Between a printer's heater block at 230 °C and its finned heat sink at about 60 °C, this part must hold the block firmly yet pass no more than 3 W. Heights are from the block's top face. The block has an M8 thread right through it, and the nozzle, screwed in from below, must seal against this part at −10 mm. The sink's lower face is at +9 mm, with an M8 thread 11.5 mm deep. A PTFE tube 4 mm in outside diameter has to pass right through, down to the nozzle. The nozzle's tip is 28 mm below the block's top and may be pushed sideways with 10 N when it catches on a print. Plan for 2,000 a year.

Heat and side load meet in the gap between block and sink, so the neck there is the design. Stainless steel conducts poorly and stays strong when hot; grade 303 also turns well, and every feature is round about one axis.

The bore is 4.1 mm for the tube. The neck is 4.9 mm outside and 7.5 mm long, which leaves a 0.4 mm wall and 5.65 mm² of metal. It passes 16 × 5.65×10⁻⁶ × 170/0.0075 = 2 W. Pushed with 10 N at the nozzle's tip, its upper end bends under 10 × 35.5/5.9 = 60 MPa. A hard crash could still bend it.

Above the neck, a 10 mm collar seats on the sink's face and sets the gap. The M8 studs are 10 mm long at both ends. The upper one has a 2 mm relief, so the collar seats fully, and the lower one's flat end seals on the nozzle.

The model, in CadQuery:

```python
"""Thermal barrier. A stainless heat break, whose thin neck passes 2 W to the sink; z = 0 is the block's top. HEAD_Z (the sink's lower face) and HEATER_TOP are counted from a level 1 mm above it"""

import cadquery as cq

HEAD_Z = 8
BARRIER_D = 10
BARRIER_NECK = (4.9, 7.5)
BARRIER_STUD = 8
BARRIER_STUD_L = 10
BARRIER_BORE = 4.1
HEATER_TOP = -1

RELIEF = 2
STUD_NECK = 6.4
BARRIER_L = HEAD_Z - HEATER_TOP

stud, relief, bore, collar, (neck_d, neck_l) = BARRIER_STUD / 2, STUD_NECK / 2, BARRIER_BORE / 2, BARRIER_D / 2, BARRIER_NECK
end = [(stud, BARRIER_STUD_L - 0.8), (relief, BARRIER_STUD_L), (bore, BARRIER_STUD_L)]
profile = [
    *[(r, -z) for r, z in reversed(end)], (stud, 0), (neck_d / 2, 0), (neck_d / 2, neck_l), (collar, neck_l),
    *[(r, BARRIER_L + z) for r, z in [(collar, 0), (relief, 0), (relief, RELIEF), (stud, RELIEF), *end]],
]
barrier = cq.Workplane("XZ").polyline(profile).close().revolve(360, (0, 0, 0), (0, 1, 0))

result = barrier
```
